The stator of a frameless motor, 70 mm across and 33 mm long, needs a holder that keeps it concentric with a rotor only 0.6 mm away. The holder stands in an 84 mm recess, 2 mm deep. From that floor the stator begins at 11.5 mm, its windings, 66 mm across, stick out 5 mm at each end, and a plate with a 70.03 mm spigot, 2 mm long, rests on top at 52.5 mm. Four long M3 screws at 45°, 135°, 225° and 315° and two 4 mm pins at 202.5° and 337.5° pass by, all 38.5 mm from the axis, and the motor's leads come out at 15° above the stator. Tools pass outside a 93 mm circle. The motor gives up to about 2.8 N m and gets warm; 2,000 a year.

Concentricity decides this part, so it is a turned ring. It is made of 6061, which also leads the motor's heat into the joint. The outside is 83.98 mm, 0.02 under its recess. The bore is 70.05 mm, which takes the stator with a film of adhesive; at 2.8 N m the bond carries about 0.01 MPa.

A ledge at 11.5 mm, 1.2 mm wide, sets the stator's height. Its 67.6 mm opening clears the lower winding by 0.8 mm. The bore runs on to the top, so the plate's spigot is centred by the same surface as the stator.

The wall is 7 mm thick, which leaves 1.8 mm on either side of the 3.4 mm screw holes. The pins' holes are 4.2 mm: they guide the ring down over the magnets and leave the centring to the recess. A notch 18 mm wide, open at the top, lets the leads out. The foot is bored slightly wider over its first 4 mm.

The part in build123d (millimetres):

```python
"""Shoulder stator carrier."""

from types import SimpleNamespace as Sizes
from build123d import *

PLAY = 0.05  # added to the stator's diameter, for the film of adhesive
CLOSE_PLAY = 0.02  # off the pilots that line up a drive's bearings and encoder rings
LEAD_IN = 0.5
CLEAR = {3: 3.4, 4: 4.5, 8: 9}
WAY_ANGLES = range(0, 360, 30)  # ways from under a cap down to the reducer's output screws: a finished joint is bolted on and taken off through them
CORNERS = (45, 135, 225, 315)  # tie screws, board standoffs, cap screws
GUIDE_ANGLES = (202.5, 337.5)  # uneven, so that carrier and brake plate fit one way only
PLATE_T = 8
PLATE_HUB = 5
PLATE_COLLAR = 2
FOOT_H = 4
TUBE_BEARING_W = 5
RING_H = 3.5
RING_HUB = 0.8
READ_GAP = 1
PCB_T = 1.6
NUT_H = 2.5
THREAD_OUT = 0.3
POST_H = 6
FLUTE_D = 6.35  # where the screw ways pass a drive
DECK_T = 4
NECK_UP = 18
KEY_L = 10
GUIDE_PLAY = 0.2
NOTCH_W, NOTCH_ANGLE = 18, 15  # for the leads of the motor and its thermistor, between two screw ways


def drive(**given):
    d = Sizes(**given)
    d.stack_top = d.stack_z + d.stack
    d.plate_z = d.stack_top + 8
    d.bearing_z = d.plate_z - PLATE_HUB
    d.brake_z = d.plate_z + PLATE_T
    d.key_z = d.brake_z + 1.5 + KEY_L / 2
    d.reader_z = d.brake_z + d.brake_h + POST_H
    d.motor_ring_z = d.reader_z - READ_GAP - RING_H
    d.shaft_top = d.motor_ring_z + RING_H + NUT_H + THREAD_OUT
    d.output_ring_z = d.reader_z + PCB_T + READ_GAP
    d.tube_bearing_z = d.output_ring_z + RING_H + RING_HUB
    d.tube_top = d.tube_bearing_z + TUBE_BEARING_W + NUT_H + THREAD_OUT
    d.skirt_z, d.skirt_bore = d.plate_z + d.plate_rim, d.brake + 2 * PLATE_COLLAR
    d.deck_z = d.tube_bearing_z + RING_HUB + DECK_T
    d.deck = d.deck_z - d.skirt_z
    d.board_z = d.deck_z + POST_H
    d.neck_top = d.board_z + NECK_UP
    d.shaft_index, d.tube_index = (d.ring_seat, d.motor_ring_z, d.shaft_top), (d.tube_end, d.output_ring_z, d.tube_top)
    d.tube_root, d.tube_nut = d.tube - 2, d.tube_end + 4
    return d


ARM = drive(name="Arm", motor_name="Elbow", od=84, motor=70, stack=18, stack_z=11.5, winding=5, rim=2, air=48, rotor_bore=38, torque=1.25, nm_per_amp=0.152, amps=8.2,
            bore=21, journal=30, bearing=42, bearing_no=6806, seal=37, brake_seat=27, ring_seat=25, shaft_nut=30, shaft_shim=35,
            brake=62, brake_h=17, brake_r=27.5, brake_screw=25, brake_nm=1.2, brake_w=7, plate_rim=8, tie_r=38.5, tie=50, guide=4, guide_l=45, post_r=37.5, ring=46,
            flat=32, board_hole=19, pad_x=-27.5, tube=19, tube_end=17, tube_bore=14, tube_bearing=26, tube_bearing_no=6803, tube_shim=24, flange=50, flange_hub=31, flange_r=20,
            flute_pcd=84, bundle=4.8, arch=38, motor_wire="AWG16 PTFE", lead_pitch=2.3,
            plugs=dict(motor=(23.5, -3.5), thermistor=(26, 8.5), brake=(26, 16.5), encoder=(13.5, 28), tube=(1, 28.3), port=(8, -29.3)), trunk="Mini-Fit 2x4",
            grams=dict(stack=179, windings=121, rotor=95, brake=235, disc=46, reader=8, ring=24))
SHOULDER = drive(**vars(ARM) | dict(motor_name="Shoulder", stack=33, air=51, rotor_bore=40, torque=2.3, nm_per_amp=0.165, amps=11.8, tie=65, guide_l=65,  # a longer stack and stronger brake springs
                                    motor_wire="AWG14 PTFE", lead_pitch=2.6, bundle=5.4, brake_nm=2.1, brake_w=9, grams=ARM.grams | dict(stack=332, windings=113, rotor=205)))
UP = (Align.CENTER, Align.CENTER, Align.MIN)
CUT = Mode.SUBTRACT


def section(points, plane=Plane.XZ):
    """A closed outline through (r, z) points; a third number rounds that corner."""
    with BuildSketch(plane) as sketch:
        with BuildLine():
            Polyline([p[:2] for p in points], close=True)
        make_face()
        for p in points:
            if len(p) == 3:
                fillet(sketch.vertices().sort_by_distance((*p[:2], 0))[0], p[2])
    return sketch.sketch


def circle_of(radius, angles, z=0):
    return [Rot(0, 0, a) * Pos(radius, 0, z) for a in angles]


def flange_edge(d, z0, z1):
    """The rim of a flange, chamfered on both sides."""
    r = d / 2
    return [(r - LEAD_IN, z0), (r, z0 + LEAD_IN), (r, z1 - LEAD_IN), (r - LEAD_IN, z1)]


def turned(lines):
    outside, inside = lines
    return section(outside + inside[::-1])


def carrier_lines(d):
    bore, ledge = (d.motor + PLAY) / 2, d.motor / 2 - d.rim + 0.8
    return (flange_edge(d.od - CLOSE_PLAY, 0, d.plate_z),
            [(bore + 0.2, 0), (bore + 0.2, FOOT_H), (ledge, FOOT_H), (ledge, d.stack_z), (bore, d.stack_z), (bore, d.plate_z - LEAD_IN), (bore + LEAD_IN, d.plate_z)])


d = SHOULDER

with BuildPart() as piece:
    revolve(turned(carrier_lines(d)), Axis.Z)
    with Locations(circle_of(d.tie_r, CORNERS)):
        Hole(CLEAR[3] / 2)
    with Locations(circle_of(d.tie_r, GUIDE_ANGLES)):
        Hole((d.guide + GUIDE_PLAY) / 2)
    with Locations(circle_of(d.motor / 2, [NOTCH_ANGLE], d.stack_top + 0.5)):
        Box(20, NOTCH_W, 10, align=UP, mode=CUT)
    if d is not SHOULDER:  # whose screw ways pass outside it
        with Locations(circle_of(d.flute_pcd / 2, WAY_ANGLES)):
            Hole(FLUTE_D / 2)

result = piece.part
```
